On the elbow post of a wafer transfer arm, this spacer passes the clamping force of three M3 screws, about 3 kN in all, from a fixed belt pulley down to a bearing's inner ring, and guides the lower edge of the pulley's belt. Heights start at the ring's upper face: the ring may be touched only up to 23.5 mm diameter, the pulley's underside must stand at 3.9 mm, and the belt's edge runs 0.65 mm higher with its back at 18.1 mm radius. The post is 20 mm thick; the forearm turns round the spacer with a 31 mm opening, and its floor reaches up to 2.5 mm. Yearly need: 200.

The part does two jobs at different diameters: a narrow neck presses on the bearing, and a wide rim guides the belt. I turn both in one piece of stainless 303.

The neck is 23.5 mm outside, the most that the inner ring allows, with a 20.1 mm bore that slides over the post. At its chamfered end the contact runs from 20.7 to 22.9 mm diameter, which is 75 mm². The 3 kN make 40 MPa there, low for this steel. The neck stands clear inside the 31 mm opening by 3.75 mm all round.

The rim is 38 mm across, so it stands 0.9 mm beyond the belt's back. It is only 0.8 mm thick, because it must fit between the pulley and the turning forearm. Its underside lies at 3.1 mm, 0.6 mm above the forearm's floor.

The total height of 3.9 mm sets the belt's level.

The part in CadQuery (millimetres):

```python
"""Fixed pulley collar. Presses on the elbow bearing's inner ring; its rim is the forearm belt's lower flange."""

import cadquery as cq

LEAD = 0.3  # lead-in chamfer
RING_PLAY = 0.1  # of a collar or a large ring in or on its seat
ARM_BEARING = (20, 36, 8, 23.5, 31)  # RE2008 UU CC0, at elbow and wrist
COLLAR_H, GUIDE_D, GUIDE_T = 3.9, 38, 0.8  # the fixed pulley's collar and belt flanges

bore, neck = ARM_BEARING[0] + RING_PLAY, ARM_BEARING[3]
collar = (
    cq.Workplane("XY")
    .circle(neck / 2)
    .extrude(COLLAR_H - GUIDE_T)
    .faces(">Z")
    .workplane()
    .circle(GUIDE_D / 2)
    .extrude(GUIDE_T)
    .faces(">Z")
    .workplane()
    .hole(bore)
    .faces("<Z or >Z")
    .edges()
    .chamfer(LEAD)
)

result = collar
```
